Design the lower tub of a toy tracked carrier, used indoors; 50,000 a year. Datum: ground, centreline, mid-length; x runs rearward.

Five 3 mm axles cross it at x -109.5 (z 32) and x -63, -19, 25, 69 (z 24). Wheel hubs start at y ±53.5.

The drive, 99.4 wide, drops in from above and seats at z 29.6 on 2.9 mm screws at (63.5, ±43), (101, ±26), (126.6, ±45). Its belly reaches z 21. Its 4 mm shaft collars leave at x 113, z 31.

The body's edge meets the tub at z 58, x -142.5 to 145. Its 2.9 mm screws enter from above at (-138, 0) and (136, 0, seat z 50), and from below at (-76, ±36).

Two 3 mm bumper pegs enter the nose at y ±34, z 54.5. Four 1.3 mm wires, with a 9.8 mm plug, leave rearward at y -16 and are clamped at x 121, z 31.3.

Clearance 15 mm; load 7.4 N.

The loads are small, so the shape follows the neighbours. I mould the tub in HIPS with 1.5 mm walls; it is tough enough for play and takes cement for the bumper.

The shaft collars drop into open slots 4.4 mm wide, so the drive can go in complete. The axles run in 3.2 mm holes. A pad round each hole stands out to y 53.2, so a hub rubs on a small ring 0.3 mm away and not on the wall.

The floor lies at z 18.5 and its upper face at 20, 1 mm under the drive's belly. Three cross ribs, 5 mm high, stiffen it between the road wheels' axles.

Posts rise from the floor and its sloping ends to the drive's and body's screws. The two screws from below go up deep wells, so their heads sit just under the rim.

One bumper hole is round. The other is a slot 1 mm longer, which takes up the error in peg spacing. The wires leave by an 11 mm wide slot that passes the plug.

The part in build123d (millimetres):

```python
"""Hull."""

import functools
import math
from build123d import *

WALL = 1.5
DRAFT = 1.0
RIB_DRAFT = 0.6
CORNER_R, ROOT_R = 0.8, 0.4  # radii in the inside corners between walls, and at the roots of ribs and bosses
PEG_HOLE_D = 3.1
PEG_FLOAT = 0.5  # of two pegs, the second stands in a slot that gives it so much each way
PILOT_D, CLEAR_D, BOSS_D = 2.3, 3.2, 6.0
SMALL_PILOT_D = 1.7
SMALL_BOSS_D = 4.4
WELL_D = 6.4
SIDES = (-1, 1)  # left, right
UP, DOWN = (0, 0, 1), (0, 0, -1)
NOSE_X, TAIL_X = -142.5, 145.0
SKIRT_Z = 58.0
REAR_SCREW_X, REAR_SEAT_Z = 136.0, 50.0
MID_SCREW_X, MID_SCREW_Y = -76.0, 36.0
BUMPER_Z = 54.5
BUMPER_PEG_Y = 34.0
DRUM_X = -138.0
HULL_Y, HULL_Z = 52.5, 18.5
HULL = [(NOSE_X + 0.3, 45.0), (-105.0, HULL_Z), (125.0, HULL_Z), (TAIL_X - 0.5, 35.0)]
HULL_PAD_Y, HULL_NOSE_R = 53.2, 14.0
TREAD, KNUCKLE_R = 1.5, 2.5  # from a link's pins to the face that the wheels run on, and to the floor
WHEEL_R, WHEEL_X, WHEEL_PITCH, WHEELS = 20.0, -63.0, 44.0, 4
WHEEL_Z = WHEEL_R + TREAD + KNUCKLE_R
IDLER_X = -109.5
IDLER_Z = 32.0
SPROCKET_X = 113.0
SPROCKET_Z = 31.0
HUB_D = 9.0
AXLE_BORE = 3.2
ROAD_XS = [WHEEL_X + k * WHEEL_PITCH for k in range(WHEELS)]
AXLES = [(IDLER_X, IDLER_Z), *((x, WHEEL_Z) for x in ROAD_XS)]
CASE_WALL = 1.4
GEARBOX_SCREWS = [(x, s * y) for x, y in ((-49.5, 43.0), (-12.0, 26.0), (13.6, 45.0)) for s in SIDES]
COLLAR_D = 4.0
CLAMP_PITCH = 12.4
CLAMP_GAP = 1.05
HULL_CLAMP = (121.0, -16.0, 31.3)
WIRE_SLOT_X, WIRE_SLOT_WIDTH = (134.0, 141.5), 11.0  # the plug goes through it


def lean(height, angle=DRAFT):
    return abs(height) * math.tan(math.radians(angle))


def span(middle, size):
    return middle - size / 2, middle + size / 2


def both(half):
    return -half, half


def sided(side, a, b):
    return tuple(sorted((side * a, side * b)))


def inset(points, by):
    """An anticlockwise outline, moved inward."""
    moved = []
    for before, corner, after in zip(points[-1:] + points[:-1], points, points[1:] + points[:1]):
        a, b = (Vector(corner) - Vector(before)).normalized(), (Vector(after) - Vector(corner)).normalized()
        shift = Vector(-a.Y - b.Y, a.X + b.X) * (by / (1 + a.dot(b)))
        moved.append((corner[0] + shift.X, corner[1] + shift.Y))
    return moved


def block(x, y, z, draft=DRAFT, corner=0.0, edge=0.0):
    """A drafted block: x by y at z[0], narrowing toward z[1]."""
    way = math.copysign(1, z[1] - z[0])
    with BuildPart() as part:
        with BuildSketch(Plane((sum(x) / 2, sum(y) / 2, z[0]), x_dir=(1, 0, 0), z_dir=(0, 0, way))):
            if corner:
                RectangleRounded(x[1] - x[0], y[1] - y[0], corner)
            else:
                Rectangle(x[1] - x[0], y[1] - y[0])
        extrude(amount=abs(z[1] - z[0]), taper=draft)
        if edge:
            fillet(part.faces().sort_by(Axis.Z)[-1 if way > 0 else 0].edges(), edge)
    return part.part


def flared(x, y, z, draft=DRAFT, corner=0.0):
    """A drafted block: x by y at z[0], widening toward z[1]."""
    more = lean(z[1] - z[0], draft)
    return block((x[0] - more, x[1] + more), (y[0] - more, y[1] + more), z[::-1], draft, corner)


def corners(shape, inside=True):
    """The edges at which two faces meet in a sharp inside corner, or in an outside one."""
    first, found = {}, ShapeList()
    for face in shape.faces():
        for edge in face.edges():
            normal = face.normal_at(edge @ 0.5)
            if edge in first and first[edge].cross(normal).dot(edge % 0.5) * (1 if inside else -1) > 0.3:
                found.append(edge)
            first[edge] = normal
    return found


def post(at, d, length, way=UP, draft=0.0):
    """A round post, d across at its start; a negative draft widens it."""
    plane = Plane(at, z_dir=way)
    if draft:
        return Solid.make_cone(d / 2, d / 2 - lean(length, draft), length, plane)
    return Solid.make_cylinder(d / 2, length, plane)


def peg_hole(at, length, way, along, slotted):
    """A round hole that places a piece by its first peg, or a slot that takes the second."""
    with BuildPart() as hole:
        with BuildSketch(Plane(at, x_dir=along, z_dir=way)):
            if slotted:
                SlotCenterToCenter(2 * PEG_FLOAT, PEG_HOLE_D)
            else:
                Circle(PEG_HOLE_D / 2)
        extrude(amount=length)
    return hole.part


def along_y(points, y):
    """An outline in x, z, drawn through y."""
    with BuildPart() as part:
        with BuildSketch(Plane.XZ.offset(-y[0])):
            Polygon(*points, align=None)
        extrude(amount=y[1] - y[0], dir=(0, 1, 0))
    return part.part


def clamp_seat(at, floor_z, turn):
    """Two screw posts, with the saddle between them on which the wires are squeezed."""
    with BuildPart() as seat:
        for side in SIDES:
            add(post((side * CLAMP_PITCH / 2, 0, 0), SMALL_BOSS_D + 0.2, at[2] - floor_z, DOWN, -DRAFT))
        add(flared(both(CLAMP_PITCH / 2), both(0.7), (-CLAMP_GAP, floor_z - at[2]), RIB_DRAFT))
        for side in SIDES:
            add(post((side * CLAMP_PITCH / 2, 0, 0), SMALL_PILOT_D, 7.5, DOWN), mode=Mode.SUBTRACT)
    return Pos(at) * Rot(0, 0, turn) * seat.part


@functools.cache
def hull_form(by=0.0):
    """The tub with its skin moved inward; it runs on above the rim."""
    top = SKIRT_Z + 6
    outline = [(NOSE_X - 0.14, top), *HULL, (TAIL_X + 0.13, top)]
    with BuildPart() as form:
        add(along_y(inset(outline, by), both(HULL_Y + 2)))
        fillet(form.edges().filter_by(Axis.Y).sort_by_distance((HULL[0][0], 0, HULL[0][1]))[0], HULL_NOSE_R - by)
        add(flared((NOSE_X - 5, TAIL_X + 5), both(HULL_Y - lean(SKIRT_Z - HULL_Z + 1) - by), (HULL_Z - 1, top + 1)), mode=Mode.INTERSECT)
    return form.part


def hull_well(side, grow=0.0):
    """The well through which a body screw is driven from below."""
    depth = SKIRT_Z - WALL + grow
    return post((MID_SCREW_X, side * MID_SCREW_Y, depth), WELL_D + 1.6 * grow, depth - HULL_Z + (-0.5 if grow == WALL else 1), DOWN, -DRAFT)


def axle_hole(x, z, side):
    return post((x, side * (HULL_Y - 4), z), AXLE_BORE, 6, (0, side, 0))


def bumper_hole(side, ahead=1.0):
    return peg_hole((NOSE_X - ahead, side * BUMPER_PEG_Y, BUMPER_Z), ahead + WALL + 1.5, (1, 0, 0), (0, 1, 0), side > 0)


def shaft_slot(side):
    """The half-shaft drops into this slot with the gearbox."""
    return flared(span(SPROCKET_X, COLLAR_D + 0.4), sided(side, HULL_Y - 4, HULL_Y + 2), (SPROCKET_Z - COLLAR_D / 2 - 0.2, SKIRT_Z + 1))


floor = HULL_Z + WALL
with BuildPart() as fittings:
    add(post((DRUM_X, 0, SKIRT_Z), BOSS_D + 0.4, 22, DOWN, -DRAFT))
    add(post((REAR_SCREW_X, 0, REAR_SEAT_Z), BOSS_D, 28, DOWN, -DRAFT))
    for x, y in GEARBOX_SCREWS:
        add(post((SPROCKET_X + x, y, SPROCKET_Z - CASE_WALL), BOSS_D, 11, DOWN, -DRAFT))
    add(clamp_seat(HULL_CLAMP, floor - 0.5, 90))
    for x in ROAD_XS[:-1]:  # cross ribs between the axles
        add(block(span(x + WHEEL_PITCH / 2, 1.2), both(HULL_Y), (floor - 0.5, floor + 5)))
    add(hull_form(WALL / 2), mode=Mode.INTERSECT)
with BuildPart() as hull:
    add(hull_form())
    split(bisect_by=Plane.XY.offset(SKIRT_Z), keep=Keep.BOTTOM)
    add(hull_form(WALL), mode=Mode.SUBTRACT)
    fillet(corners(hull.part), CORNER_R)
    add([fittings.part, *(hull_well(side, WALL) for side in SIDES)])
    fillet(corners(hull.part), ROOT_R)
    for side in SIDES:
        add(hull_well(side), mode=Mode.SUBTRACT)
        add(post((MID_SCREW_X, side * MID_SCREW_Y, SKIRT_Z + 1), CLEAR_D, 4, DOWN), mode=Mode.SUBTRACT)
        add([post((x, side * HULL_PAD_Y, z), HUB_D - 1, 2, (0, -side, 0), -5) for x, z in (*AXLES, (SPROCKET_X, SPROCKET_Z))])  # pads for the hubs
        add([*(axle_hole(x, z, side) for x, z in AXLES), shaft_slot(side), bumper_hole(side)], mode=Mode.SUBTRACT)
    add(post((DRUM_X, 0, SKIRT_Z), PILOT_D, 13, DOWN, RIB_DRAFT), mode=Mode.SUBTRACT)
    add(post((REAR_SCREW_X, 0, REAR_SEAT_Z), PILOT_D, 19, DOWN, RIB_DRAFT), mode=Mode.SUBTRACT)
    for x, y in GEARBOX_SCREWS:
        add(post((SPROCKET_X + x, y, SPROCKET_Z - CASE_WALL), PILOT_D, 9 if x < 0 else 7.5, DOWN, RIB_DRAFT), mode=Mode.SUBTRACT)
    add(block(WIRE_SLOT_X, span(HULL_CLAMP[1], WIRE_SLOT_WIDTH), (floor, SKIRT_Z), 0), mode=Mode.SUBTRACT)

result = hull.part
```
